Inside the bow of an underwater hull, a tilting camera, its servo and a small circuit board need one common carrier. Datum: the inner face of the front hull ring on the hull's axis; x aft, y starboard, z up, mm.

- Ring: bore 78; four M3 holes at y = ±20.85, z = ±36.1. The hull around it has a 93 bore.
- A locating tongue, 8 wide, passes at top centre, above z = 38.
- Camera cradle: 52 wide, on two 5 mm steel pins along y, at x = −20.5, z = 0. It tilts ±80°.
- Servo: shaft along y at x = 15.5, z = 0; ears seat at y = 14; body 12 wide, z = −6 to 17; screws at z = −8.5 and 19.5. It goes in from aft. Stall load at the gears: 13 N.
- Board: 30 × 38, underside at z = −27, screws at (9, −22.5) and (32, 8.5).
- Dry air. 300 a year.

Five seats in three directions would take several milled pieces or a costly tool. At 300 a year the base is printed in PA12 powder as one piece.

A ring 91.5 across and 3 thick screws to the hull ring and passes the hull's bore with 0.75 to spare. It is notched 10 wide for the tongue. Two arms, 4 thick, reach forward to the tilt pins. They stand 52.6 apart, 0.3 clear of the cradle on each side. Their holes are reamed to 5.1 after printing, because printed holes are too rough for a bearing. At the root an arm is 18 high, so 13 N at 23.5 mm gives about 1.4 MPa. The web that joins it to the ring is 18 high but only 3 thick, and is twisted: 13 N × 22 mm / (0.3 × 18 × 3²) gives about 6 MPa of shear. PA12 bears several times that.

The servo's wall is 5.5 thick, enough for its thread-forming screws, and its cut-out is open aft so that the servo slides in. A 2.5 mm shelf carries the board on two posts. The screw pilots are 1.7, so no inserts are needed.

CAD program (build123d, mm):

```python
"""Camera base. Ring, two arms for the tilt pins, a wall for the servo and a shelf for the interface board; x = 0 on the hull ring."""

import math
from build123d import *

HULL_X = 74.5
HULL_D = 101.6
HULL_BORE = 93
RING_INNER = 10
RING_BORE = 78
RING_HOLES = [(s * 41.7 * math.sin(math.radians(30)), t * 41.7 * math.cos(math.radians(30))) for t in (-1, 1) for s in (-1, 1)]
RING_KEY = (8, 2.2)
TILT_X = 64
ARM_Y = 26.3
ARM_T = 4
TILT_BEARING = 5.1
TILT_MODULE = 1
TILT_TEETH = 36
TILT_SERVO_X, TILT_SERVO_Y = TILT_X + TILT_MODULE * TILT_TEETH, 12
TILT_SERVO = dict(body=(-6, 17), width=12, height=(-16, 6), tab=2, holes=(-8.5, 19.5), spline=(5, 14))
PILOT_D, PILOT_DEPTH = 1.7, 5.5  # for 2.2 thread-forming screws
BASE_X, BASE_T, SHELF_Z = HULL_X + RING_INNER, 3, -29.5
INTERFACE_AT, INTERFACE_SIZE, INTERFACE_HOLES = (105, -7, -27), (30, 38), [(-11.5, -15.5), (11.5, 15.5)]
ON_BASE = (Align.CENTER, Align.CENTER, Align.MIN)
AFT = (1, 0, 0)
STARBOARD = (0, 1, 0)
SIDES = (-1, 1)  # port, starboard


def boss(d, z0, z1, at=((0, 0),), mode=Mode.ADD):
    with Locations(*[(x, y, min(z0, z1)) for x, y in at]):
        Cylinder(d / 2, abs(z1 - z0), align=ON_BASE, mode=mode)


def bore(d, z0, z1, at=((0, 0),)):
    boss(d, z0, z1, at, Mode.SUBTRACT)


def block(xs, ys, zs, mode=Mode.ADD):
    with Locations((min(xs), min(ys), min(zs))):
        Box(*(abs(b - a) for a, b in (xs, ys, zs)), align=Align.MIN, mode=mode)


def notch(xs, ys, zs):
    block(xs, ys, zs, Mode.SUBTRACT)


def peg(d, start, way, length, mode=Mode.ADD):
    with Locations(Plane(start, z_dir=way)):
        Cylinder(d / 2, length, align=ON_BASE, mode=mode)


def drill(d, start, way, depth):
    peg(d, start, way, depth, Mode.SUBTRACT)


def outline(corners):
    """A flat face through corners (u, v) or (u, v, radius)."""
    clockwise = sum(a[0] * b[1] - b[0] * a[1] for a, b in zip(corners, [*corners[1:], corners[0]])) < 0
    face = Face(Wire.make_polygon([c[:2] for c in corners[:: -1 if clockwise else 1]]))
    for u, v, radius in (c for c in corners if len(c) > 2 and c[2]):
        face = face.fillet_2d(radius, [face.vertices().sort_by_distance((u, v, 0))[0]])
    return face if face.normal_at().Z > 0 else -face


def across(face, half_width):
    """A side outline drawn out to both sides."""
    return Solid.extrude(Plane.XZ.offset(half_width) * face, (0, 2 * half_width, 0))


def lengthwise(face, x0, x1):
    """A cross-section drawn out from x0 to x1."""
    return Solid.extrude(Plane.YZ.offset(x0) * face, (x1 - x0, 0, 0))


def disc(d, u=0, v=0):
    return Pos(u, v) * Face(Wire.make_circle(d / 2))


pin, servo, (u0, u1), half = TILT_X - BASE_X, TILT_SERVO_X - BASE_X, TILT_SERVO["body"], TILT_SERVO["width"] / 2 + 0.2
(bx, by, bz), seat = INTERFACE_AT, TILT_SERVO_Y + TILT_SERVO["tab"]
posts = [(bx - BASE_X + x, by + y) for x, y in INTERFACE_HOLES]
wall = outline([(servo - 10, SHELF_Z), (servo + 10, SHELF_Z), (servo + 10, 25, 5), (11, 28, 3), (7, 40.5), (0, 40.5), (0, 35), (servo - 10, 29, 3)])
with BuildPart() as base:
    add(lengthwise(disc(HULL_BORE - 1.5), 0, BASE_T))
    drill(RING_BORE - 2, (0, 0, 0), AFT, BASE_T)
    notch((0, BASE_T), [s * (RING_KEY[0] / 2 + 1) for s in SIDES], (0, HULL_D))  # passes the locating tongue
    for s in SIDES:
        add(Pos(0, s * (ARM_Y + ARM_T / 2)) * across(outline([(pin - 6, -6, 5.9), (BASE_T, -9), (BASE_T, 9), (pin - 6, 6, 5.9)]), ARM_T / 2))
        block((0, BASE_T), (s * ARM_Y, s * 41), (-9, 9))
    block((0, bx - BASE_X + INTERFACE_SIZE[0] / 2), (-26, seat + PILOT_DEPTH), (SHELF_Z - 2.5, SHELF_Z))
    block((0, BASE_T), (-15, 15), (-42, SHELF_Z))
    add(Pos(0, seat + PILOT_DEPTH / 2) * across(wall, PILOT_DEPTH / 2))
    boss(5, SHELF_Z, bz, posts)
    bore(PILOT_D, SHELF_Z - 3, bz, posts)
    notch((servo - half, servo + 20), (seat, seat + PILOT_DEPTH), (u0 - 0.2, u1 + 0.2))
    for u in TILT_SERVO["holes"]:
        drill(PILOT_D, (servo, seat, u), STARBOARD, PILOT_DEPTH)
    drill(TILT_BEARING, (pin, -40, 0), STARBOARD, 80)
    for y, z in RING_HOLES:
        drill(3.4, (0, y, z), AFT, BASE_T)
        drill(7, (BASE_T, y, z), AFT, 22)

result = base.part
```
